We need the upper cover of a micro servo, which also mounts it. Datum: centre of its lower face, x lengthwise, z up, mm.

It closes a 23 x 9 body with lips 0.7 high, 0.83 in from the edge. Screws 1 x 8 with 1.9 heads go down at (±10.5, ±3.3) into holes 3.7 deep. The frame's cut-out is 23.4 x 9.4, its screws 28.3 apart, in grommets that slide sideways into 3.9 holes.

Inside, a 4 x 7 x 2 ball bearing at x -6.6, z 7.1 to 9.1, takes 180 N sideways. Pins end at z 9.6 (1.5 thick, x -1.8, 130 N) and z 4.7 (1.0 thick, x 2.7). Gears on them reach z 7.02 and 3.17. A 7.05 wheel turns at x -1.8, z 0.8 to 2.9, under a 3.75 pinion; a 6.96 wheel at x -6.6, z 3.25 to 6.75, over a stop lug that sweeps 3.5 from its axis; a 6.76 wheel at x 2.7, up to z 0.45. A horn turns above z 11. A label 6.2 x 6.8, 0.1 thick, lies sunk in the roof at x 5.4. Yearly need: 100,000.

The bearing and both pins must stay in line under load, so one core of the injection mould forms all three seats. PA6-GF30 gives the stiffness. The mould parts under the ears.

The bearing seat is 0.03 mm under size for a light press. A 5.4 mm relief above it keeps the inner ring free. The tower is 8.7 mm across, which leaves about 0.8 mm round the bearing. Two shallow reliefs let the screw heads pass, and there the wall falls to about 0.6 mm, and to 0.5 mm just below the bearing. A lobe and a short rib beside the tower cover the last pinion and its pin.

Walls are 1.4 mm, thinned to about 0.8 mm beside the large wheel. The screw seats are sunk 0.6 mm, so the screws reach 3.1 mm into the body.

The ears are 1.7 mm thick. Their 3.9 mm holes open outward by 2.6 mm, so a grommet slides in and stays.

The model, in FreeCAD:

```python
"""Top cover."""

import FreeCAD as App
import Part
from FreeCAD import Vector
import math


class Teeth:
    def __init__(self, module, count, shift, addendum, thinned, width):
        self.module, self.count, self.shift = module, count, shift
        self.addendum, self.thinned, self.width = addendum, thinned, width


LENGTH, WIDTH, CORNER_R, DRAFT = 23, 9, 1, 0.5
TOP_H = 5.5
TOP_EDGE_R = 0.25
STEP_EDGE_R = 0.25
CAP_EDGE_R = 0.3
BLEND_R = 0.4
WALL = 1.4
ROOF = 1
DECK_SINK = 2.5
INSIDE_R = 0.2
SKIRT = 0.8
LIP_H = 0.7
LIP_PLAY = 0.03
LEAD_IN = 0.15
EAR_SPAN, EAR_W, EAR_T, EAR_Z, EAR_R, EAR_EDGE_R = 31.7, 7.8, 1.7, 0.5, 0.5, 0.15
EAR_PITCH, EAR_HOLE_D, EAR_MOUTH = 28.3, 3.9, 2.6  # takes a servo grommet for a 2 mm screw
TOWER_D, STEP_Z, CAP_D, TOWER_Z = 8.7, 9.2, 7.9, 10.8
LOBE_D, RIB_W, RIB_END_X, SHAFT_HOLE_D = 5.7, 2.3, -0.4, 4.3
TOWER_BORE, LOBE_BORE = 7.2, 4.1
LABEL_X = 5.4
LABEL_L = 6.4
LABEL_W = 7
LABEL_R = 0.5
LABEL_T = 0.1
DIMPLE_X, DIMPLE_D, DIMPLE_H, GATE_D = 9.6, 1.7, 0.3, 0.8
SCREW_X, SCREW_Y, SCREW_SINK, SEAT_D = 10.5, 3.5, 0.6, 2.2
TOP_SCREW_Y = SCREW_Y - 0.2  # set in, so that glass-filled nylon fills the top cover's corners
HEAD_D = 1.9
CLEAR_D = 1.1
TOP_BOSS_D = 2.7
HEAD_CLEAR = 0.05
TOP_SCREWS = [(sx * SCREW_X, sy * TOP_SCREW_Y) for sx in (-1, 1) for sy in (-1, 1)]
WHEEL_GAP = 0.35
TIP_CLEAR = 0.15
COLLAR_H = 0.1
EDGE_BREAK = 0.1
WHEELS = {1: Teeth(0.15, 47, -0.4, 1, 0.03, 0.5), 2: Teeth(0.2, 35, -0.35, 1, 0.03, 0.6),
          3: Teeth(0.2, 33, -0.6, 1, 0, 1), 4: Teeth(0.25, 27, -0.35, 0.95, 0.02, 2.1)}
OUTPUT = Teeth(0.3, 22, -0.3, 0.9, 0, 3.5)
PINION_EXTRA = WHEEL_GAP + COLLAR_H  # a pinion spans the gap under the next wheel, and stands proud of it
PINIONS = {1: Teeth(0.2, 10, 0.35, 0.95, 0, WHEELS[2].width + PINION_EXTRA),
           2: Teeth(0.2, 12, 0.6, 0.8, 0.02, WHEELS[3].width + PINION_EXTRA),
           3: Teeth(0.25, 9, 0.35, 0.95, 0, WHEELS[4].width + PINION_EXTRA),
           4: Teeth(0.3, 10, 0.3, 0.95, 0.02, OUTPUT.width + PINION_EXTRA)}
OUTPUT_X = -6.6
IDLER_X = OUTPUT_X + OUTPUT.module * (OUTPUT.count + PINIONS[4].count) / 2
FIRST_X = IDLER_X + WHEELS[4].module * (WHEELS[4].count + PINIONS[3].count) / 2
GEAR_X = {1: FIRST_X, 2: IDLER_X, 3: FIRST_X, 4: IDLER_X}
IDLER_PIN_D, IDLER_PIN_L, IDLER_PIN_Z = 1.5, 14, -4.4
FIRST_PIN_D, FIRST_PIN_L, FIRST_PIN_Z = 1, 8.5, -3.8
PIN_BOSS_D = 3.1
THRUST_H = 0.15
PIN_PLAY = 0.01
WHEEL_Z = {}
OUTPUT_Z = THRUST_H - DECK_SINK
for number, wheel in WHEELS.items():
    WHEEL_Z[number] = OUTPUT_Z
    OUTPUT_Z += wheel.width + WHEEL_GAP
BEARING_OD = 7
BEARING_W = 2
BEARING_Z = OUTPUT_Z + OUTPUT.width + WHEEL_GAP
SEAT_PRESS = 0.03
RELIEF_D = 5.4
CEILING_Z = TOP_H - ROOF
FIRST_BOSS_Z = WHEEL_Z[4] + WHEELS[4].width + WHEEL_GAP
UP = Vector(0, 0, 1)


def tip_d(t):
    return t.module * (t.count + 2 * t.addendum + 2 * t.shift)


def wheel_room_r(n):
    return tip_d(WHEELS[n]) / 2 + TIP_CLEAR


def draw_in(height):
    """How far a drafted wall leans over a height."""
    return height * math.tan(math.radians(DRAFT))


def rounded_rectangle(length, width, radius, z):
    x, y = length / 2 - radius, width / 2 - radius
    arcs = [Part.makeCircle(radius, Vector(cx, cy, z), UP, start, start + 90)
            for cx, cy, start in ((x, y, 0), (-x, y, 90), (-x, -y, 180), (x, -y, 270))]
    edges = []
    for arc, following in zip(arcs, arcs[1:] + arcs[:1]):
        edges += [arc, Part.makeLine(arc.valueAt(arc.LastParameter), following.valueAt(following.FirstParameter))]
    return Part.Wire(edges)


def drafted_block(length, width, radius, z, height):
    """A rounded block that narrows upward."""
    inset = draw_in(height)
    return Part.makeLoft([rounded_rectangle(length, width, radius, z),
                          rounded_rectangle(length - 2 * inset, width - 2 * inset, radius - inset, z + height)],
                         True, True)


def drafted_round(x, y, radius, level, z0, z1, widens=False):
    """A round from z0 to z1 that has its radius at `level`, and narrows or widens upward."""
    sign = 1 if widens else -1
    return Part.makeCone(radius + sign * draw_in(z0 - level), radius + sign * draw_in(z1 - level),
                         z1 - z0, Vector(x, y, z0))


def fillet_top(shape, radius):
    top = max(e.CenterOfMass.z for e in shape.Edges)
    return shape.makeFillet(radius, [e for e in shape.Edges if e.CenterOfMass.z > top - 0.001])


def screw_seats(places):
    """Pockets for the screw heads, open toward their corners."""
    seat = Part.Face(rounded_rectangle(2 * SEAT_D, 2 * SEAT_D, SEAT_D / 2, TOP_H - SCREW_SINK))
    seat = seat.extrude(Vector(0, 0, SCREW_SINK))
    return [seat.translated(Vector(x + math.copysign(SEAT_D / 2, x), y + math.copysign(SEAT_D / 2, y), 0))
            for x, y in places]


def mounting_ears():
    ears = fillet_top(drafted_block(EAR_SPAN, EAR_W, EAR_R, EAR_Z, EAR_T), EAR_EDGE_R)
    x, y0, y1 = EAR_PITCH / 2, EAR_MOUTH / 2, EAR_MOUTH / 2 + draw_in(EAR_T)
    hole = drafted_round(x, 0, EAR_HOLE_D / 2, EAR_Z, EAR_Z, EAR_Z + EAR_T, widens=True)
    mouth = Part.Face(Part.makePolygon([Vector(x, -y0, EAR_Z), Vector(x, y0, EAR_Z), Vector(x, y1, EAR_Z + EAR_T),
                                        Vector(x, -y1, EAR_Z + EAR_T), Vector(x, -y0, EAR_Z)]))
    slot = hole.fuse(mouth.extrude(Vector(EAR_SPAN - EAR_PITCH, 0, 0)))
    return ears.cut(slot).cut(slot.rotated(Vector(0, 0, 0), UP, 180))


def tower_tier(diameter, side_x, side_d, z0, z1, edge_r, rib=False):
    """A round over the output, blended into a round at `side_x`, or into a rib with its end round there."""
    reach, side_reach = diameter / 2 + BLEND_R, side_d / 2 + BLEND_R
    if rib:
        blend_x = OUTPUT_X + math.sqrt(reach ** 2 - side_reach ** 2)
        foot_x = blend_x
    else:
        gap = side_x - OUTPUT_X
        blend_x = OUTPUT_X + (reach ** 2 - side_reach ** 2 + gap ** 2) / (2 * gap)
        foot_x = side_x
    blend_y = math.sqrt(reach ** 2 - (blend_x - OUTPUT_X) ** 2)
    a = math.atan2(blend_y, blend_x - OUTPUT_X)
    b = math.atan2(blend_y, blend_x - foot_x)
    middle = (a + b) / 2

    outlines = []
    for z, inset in ((z0, 0), (z1, draw_in(z1 - z0))):
        r, side_r, blend_r = diameter / 2 - inset, side_d / 2 - inset, BLEND_R + inset

        def pair(x, y):
            return Vector(x, y, z), Vector(x, -y, z)

        round_end, round_end_low = pair(OUTPUT_X + r * math.cos(a), r * math.sin(a))
        blend, blend_low = pair(blend_x - blend_r * math.cos(middle), blend_y - blend_r * math.sin(middle))
        side, side_low = pair(foot_x + side_r * math.cos(b), side_r * math.sin(b))
        tip, tip_low = pair(side_x, side_r) if rib else (side, side_low)
        curves = [Part.Arc(round_end, Vector(OUTPUT_X - r, 0, z), round_end_low),
                  Part.Arc(round_end_low, blend_low, side_low)]
        if rib:
            curves.append(Part.LineSegment(side_low, tip_low))
        curves.append(Part.Arc(tip_low, Vector(side_x + side_r, 0, z), tip))
        if rib:
            curves.append(Part.LineSegment(tip, side))
        curves.append(Part.Arc(side, blend, round_end))
        outlines.append(Part.Wire([c.toShape() for c in curves]))
    return fillet_top(Part.makeLoft(outlines, True, True), edge_r)


def top_cover_outside():
    # over the last pinion
    tower = tower_tier(TOWER_D, IDLER_X, LOBE_D, CEILING_Z, STEP_Z, STEP_EDGE_R)
    # over the idler pin
    cap = tower_tier(CAP_D, RIB_END_X - RIB_W / 2, RIB_W, STEP_Z, TOWER_Z, CAP_EDGE_R, rib=True)
    cover = fillet_top(drafted_block(LENGTH, WIDTH, CORNER_R, 0, TOP_H), TOP_EDGE_R)
    for seat in screw_seats(TOP_SCREWS):
        cover = cover.cut(seat)
    cover = cover.multiFuse([tower, cap, mounting_ears()]).removeSplitter()
    seat_z = TOP_H - SCREW_SINK
    for x, y in TOP_SCREWS:  # reliefs let the screw heads pass the tower
        cover = cover.cut(drafted_round(x, y, HEAD_D / 2 + HEAD_CLEAR, seat_z, seat_z, seat_z + STEP_Z, widens=True))
    return cover.removeSplitter()


def lead_in_bore(x, z, mouth_r, r, lead, depth):
    """A blind bore that goes up from z, with a conical mouth."""
    mouth = Part.makeCone(mouth_r, r, lead, Vector(x, 0, z))
    return mouth.fuse(Part.makeCylinder(r, depth - lead, Vector(x, 0, z + lead)))


def gear_room():
    """The hollow of the top cover, with its bosses left standing."""
    room = drafted_block(LENGTH - 2 * WALL, WIDTH - 2 * WALL, 1.5 * INSIDE_R, 0, CEILING_Z)
    for x, y in TOP_SCREWS:
        room = room.cut(drafted_round(x, y, TOP_BOSS_D / 2, 0, 0, CEILING_Z, widens=True))
    room = fillet_top(room, INSIDE_R)

    # the skirt fits over the lips of the middle case
    skirt_h = LIP_H + EDGE_BREAK
    skirt = Part.makeBox(LENGTH - 2 * SKIRT, WIDTH - 2 * SKIRT, skirt_h,
                         Vector(SKIRT - LENGTH / 2, SKIRT - WIDTH / 2, 0))
    for y in (-TOP_SCREW_Y, TOP_SCREW_Y):
        boss = Part.makeCylinder(TOP_BOSS_D / 2, skirt_h, Vector(SCREW_X, y, 0))
        skirt = skirt.cut(boss).cut(boss.rotated(Vector(0, 0, 0), UP, 180))
    room = room.fuse(skirt)

    for n in (3, 4):  # the walls thin beside the wheels
        top = WHEEL_Z[n] + WHEELS[n].width + 2 * WHEEL_GAP
        room = room.fuse(drafted_round(GEAR_X[n], 0, wheel_room_r(n) - LIP_PLAY, top, 0, top))

    # boss of the first pin
    room = room.cut(drafted_round(FIRST_X, 0, PIN_BOSS_D / 2, CEILING_Z, FIRST_BOSS_Z, CEILING_Z, widens=True))

    tower_bore = drafted_round(OUTPUT_X, 0, TOWER_BORE / 2, CEILING_Z, 0, BEARING_Z)
    lobe_bore = drafted_round(IDLER_X, 0, LOBE_BORE / 2, CEILING_Z, CEILING_Z, BEARING_Z)
    lobe_bore = lobe_bore.rotated(Vector(IDLER_X, 0, 0), UP, 180)  # its seam lies inside the tower bore
    room = room.fuse(tower_bore).fuse(lobe_bore).removeSplitter()

    # MR74 seat; its shoulder clears the inner ring
    room = room.fuse(lead_in_bore(OUTPUT_X, BEARING_Z, (BEARING_OD + EDGE_BREAK) / 2, (BEARING_OD - SEAT_PRESS) / 2,
                                  2 * LEAD_IN, BEARING_W))
    room = room.fuse(Part.makeCylinder(RELIEF_D / 2, BEARING_W + EDGE_BREAK, Vector(OUTPUT_X, 0, BEARING_Z)))
    for x, d, mouth, end in ((IDLER_X, IDLER_PIN_D, BEARING_Z, IDLER_PIN_Z + IDLER_PIN_L),
                             (FIRST_X, FIRST_PIN_D, FIRST_BOSS_Z, FIRST_PIN_Z + FIRST_PIN_L)):
        room = room.fuse(lead_in_bore(x, mouth, d / 2 + EDGE_BREAK, (d + PIN_PLAY) / 2,
                                      LEAD_IN, end + EDGE_BREAK - mouth))
    return room.removeSplitter()


outside, room = top_cover_outside(), gear_room()
cover = outside.cut(room)
cover = cover.cut(Part.makeCylinder(SHAFT_HOLE_D / 2, TOWER_Z - BEARING_Z, Vector(OUTPUT_X, 0, BEARING_Z)))
for x, y in TOP_SCREWS:
    cover = cover.cut(Part.makeCylinder(CLEAR_D / 2, TOP_H, Vector(x, y, -SCREW_SINK)))
label = Part.Face(rounded_rectangle(LABEL_L, LABEL_W, LABEL_R, TOP_H - LABEL_T)).extrude(Vector(0, 0, LABEL_T))
cover = cover.cut(label.translated(Vector(LABEL_X, 0, 0)))
dimple_floor = Vector(DIMPLE_X, 0, TOP_H - DIMPLE_H)
cover = cover.cut(Part.makeCone(DIMPLE_D / 2 - DIMPLE_H, DIMPLE_D / 2, DIMPLE_H, dimple_floor))
# only a pip: this cover is gated at an ear
cover = cover.fuse(Part.makeCylinder(GATE_D / 2, DIMPLE_H / 2, dimple_floor))

result = cover.removeSplitter()
Part.show(result)
```
